The stator core of a small servo motor is built from identical sheets into a stack 31 mm long. One sheet is wanted here, 1,240,000 a year. Datum: the motor axis, with a tooth at 0°.

- Inside turns an eight-pole rotor, 34 mm across, at up to 5000 rpm.
- Outside is an aluminium frame bored to 72 mm, which reaches 95 °C and must still grip the stack.
- Twelve coils, one on each tooth, are wound in place by a needle that needs a lane 1.4 mm wide. Paper 0.2 mm thick lines every slot.
- An insulator on each end of the stack has three 1.8 mm pegs, 2 mm long, on a 67 mm circle at 0°, 120° and 240°.

At 5000 rpm four pole pairs give 333 Hz, so the core must be laminated. M400-50A strip of 0.5 mm makes the stack from 62 sheets; 0.35 mm would lose less but take 89. At over a million a year, a progressive die stamps slots, holes, bore and rim.

The ring is one piece, so the bore stays round without joints. A 35 mm bore leaves a gap of 0.5 mm. Teeth are 5.2 wide. Their flux splits two ways behind them, so the yoke needs at least 2.6 and has 3.6 at the slots. The slot mouths are 2.4 wide, or 2.0 between liners, enough for the needle.

Three 2 mm holes take the pegs and line up the sheets for bonding. They lie behind tooth centres, where the flux parts. Between a hole and the slot's corner on either side only 2.3 is left, short of the 2.6, so behind these three teeth the flux is about a tenth denser than in the tooth, over a short neck. The rim is ground on the bonded stack to 72.09, a shrink fit of 0.09. At 95 °C the frame outgrows the steel by about 0.06, which leaves 0.03 to grip. A sheet stamped at 72.09 would leave nothing to grind, so the die stamps the rim at 72.29, for 0.1 of stock a side.

The part in CadQuery (millimetres):

```python
"""Stator lamination."""

from math import cos, radians, sin, tan
import cadquery as cq

TEETH = 12
SHEET_T = 0.5
STATOR_D = 72
SHRINK_FIT = 0.09
GRIND_STOCK = 0.1  # a side, ground off the bonded stack
STATOR_BORE = 35
TOOTH_W, TIP_X, YOKE_X, SLOT_MOUTH = 5.2, 18.7, 31.4, 2.4
PEG_PCD = 67
PEG_HOLE = 2


def turned(point, angle):
    """A point turned about the axis."""
    c, s = cos(radians(angle)), sin(radians(angle))
    return point[0] * c - point[1] * s, point[0] * s + point[1] * c


def lean(height, angle):
    return height * tan(radians(angle))


def slot_corners():
    """The slot between the tooth on +x and the next one."""
    half = 180 / TEETH
    mouth_y = lambda x: lean(x, half) - SLOT_MOUTH / 2 / cos(radians(half))
    inside, flank_y = STATOR_BORE / 2 - 2, TOOTH_W / 2
    flank = [(inside, mouth_y(inside)), (TIP_X, mouth_y(TIP_X)), (TIP_X, flank_y), (YOKE_X, flank_y)]
    return [*flank, (YOKE_X, lean(YOKE_X, half)), *[turned((x, -y), 2 * half) for x, y in flank[::-1]]]


def upright_at(corner):
    """Selects the slot's upright edge at a corner."""
    return cq.selectors.NearestToPointSelector((*corner, SHEET_T / 2))


corners = slot_corners()
slot = (
    cq.Workplane("XY")
    .polyline(corners)
    .close()
    .extrude(SHEET_T)
    .edges(upright_at(corners[1]) + upright_at(corners[-2]))
    .fillet(0.3)
    .edges(upright_at(corners[4]))
    .fillet(1)
)

lamination = (
    cq.Workplane("XY")
    .circle((STATOR_D + SHRINK_FIT + 2 * GRIND_STOCK) / 2)
    .circle(STATOR_BORE / 2)
    .polarArray(PEG_PCD / 2, 0, 360, 3)
    .circle(PEG_HOLE / 2)
    .extrude(SHEET_T)
)
for k in range(TEETH):
    lamination = lamination.cut(slot.rotate((0, 0, 0), (0, 0, 1), 360 * k / TEETH))

result = lamination
```
